Job: carry refrigerant from a ball valve's body to a copper line, and carry a gauge port on the way.

Datum is the ball's centre, x along the pipe. The brass body has a 16 mm socket from x = 13 to 20.5, with a 13 mm passage behind it. The port fitting stands square to the pipe at x = 37.5; its foot is 11 mm across, hollowed to an 8 mm radius, with a 3.9 mm bore. At the far end the installer torch brazes a 15.88 mm copper line into a socket of 15.93 to 16.03 mm bore, at least 11 mm deep. That mouth may lie up to 72.8 mm from the datum. A PTFE seat ends at x = 11.3 and must be spared the heat.

Working pressure is 45 bar, test 67.5. A hose may pull 100 N sideways, 31 mm from the pipe's axis. Quantity: 50,000 a year.

Deoxidised copper, Cu-DHP, takes all three torch joints and matches the line. The piece is cold extruded and its end expanded in the same header, so no separate tube expander is needed; the port hole is then drilled in a jig.

The outside is 15.88 mm, which leaves 0.06 mm of braze gap in the body and under the port's foot. With a 13.5 mm bore the wall is 1.19 mm: 6.75 × 14.7 / 2.38 = 42 MPa at test. The socket is 15.98 mm in bore, 12.5 mm deep and 18 mm outside, and reaches 57 MPa; that needs a proof test on softened copper.

Two smooth arcs over 5.5 mm lead into the socket. The mouth lies at x = 72, so the socket's inner end is 48 mm beyond the seat, and the port's foot has over 10 mm of plain tube on each side. Copper carries heat well, so this length alone doesn't spare the seat: the installer must keep a wet cloth round the valve's body while brazing. The hose twists the tube by 3.1 N m, only 8 MPa.

CAD program (CadQuery, mm):

```python
"""Long stub."""

import cadquery as cq

CHAMFER = 0.4
TUBE_D, SOCKET_D, SOCKET_OD, SOCKET_DEPTH, SWELL_L = 15.88, 15.98, 18, 12.5, 5.5
LONG_END = 72
PORT_X = 37.5
TUBE_BORE, PORT_HOLE = 13.5, 3.9
STUB_START = 13


def swell(end, small_d, large_d):
    """Start, middle and end (x, r) of the two arcs that lead into a socket, and their radius."""
    rise = (large_d - small_d) / 2
    points = [(end - SOCKET_DEPTH - SWELL_L * (1 - k), small_d / 2 + rise * k) for k in (0, 0.5, 1)]
    return *points, (SWELL_L**2 + rise**2) / (4 * rise)


def make_stub(end):
    """From the brazed end to the mouth of the socket at x = end."""
    in_start, in_middle, in_stop, in_radius = swell(end, TUBE_BORE, SOCKET_D)
    out_start, out_middle, out_stop, out_radius = swell(end, TUBE_D, SOCKET_OD)
    return (
        cq.Workplane("XY")  # the tube is cold extruded in the header that expands its socket, not cut from drawn tube
        .moveTo(STUB_START, TUBE_BORE / 2)
        .lineTo(*in_start)
        .radiusArc(in_middle, -in_radius)
        .radiusArc(in_stop, in_radius)
        .lineTo(end - CHAMFER, SOCKET_D / 2)
        .lineTo(end, SOCKET_D / 2 + CHAMFER)
        .lineTo(end, SOCKET_OD / 2)
        .lineTo(*out_stop)
        .radiusArc(out_middle, -out_radius)
        .radiusArc(out_start, out_radius)
        .lineTo(STUB_START, TUBE_D / 2)
        .close()
        .revolve(360, (0, 0, 0), (1, 0, 0))
    )


port = cq.Workplane("XZ").moveTo(PORT_X, 0).circle(PORT_HOLE / 2).extrude(TUBE_D)

result = make_stub(LONG_END).cut(port)
```
